On a small indoor robot, a coil spring and a foam buffer inside it press a hinged wheel cradle to the floor. This part is their upper seat, and it stands out from a vertical post of 20 mm square steel tube in the robot's frame. From the spring's upright axis, the post's face is 26 mm away. The spring is 26 mm across and the buffer 21 mm; both bear upward on the part. A guide post 11 mm in diameter hangs below on the same axis, held by an M6 bolt that comes up through it and reaches 6 mm past its top. Spring and buffer push up with as much as 80 N, and when the robot is lifted the cradle hangs on the bolt with about 30 N. The yearly need is 48.

This is a short cantilever from a steel post, so a flat piece of mild steel that can be welded on does the whole job. It is laser cut from 6 mm plate.

A 30 mm disc covers the 26 mm spring all round. A 20 mm wide neck, as wide as the post's face, runs back 26 mm to the weld. There the load makes 80 × 26 = 2,080 N mm on a section of 20 × 6² / 6 = 120 mm³, or 17 MPa.

The thickness comes from the bolt. It reaches 6 mm past the guide post, and the M6 thread goes right through the plate, so nearly all of that length holds. The thread is cut after welding, when heat can no longer distort it, and is masked when the frame is painted.

The part in OpenSCAD (millimetres):

```openscad
// Spring lug. It stands out from a rear post; its origin lies on the spring's axis.

$fn = 96;

BAR = 6;
SPRING_Y = 106;
LUG_D = 30;
TUBE = 20;
FRAME_Y = 70;
BORE_D = 6;

eps = 0.01;

module lug() {
    reach = SPRING_Y - FRAME_Y - TUBE / 2;

    difference() {
        linear_extrude(BAR)
            union() {
                circle(d = LUG_D);
                translate([-TUBE / 2, -reach])
                    square([TUBE, reach]);
            }
        translate([0, 0, -eps])
            cylinder(d = BORE_D, h = BAR + 2 * eps);
    }
}

lug();
```
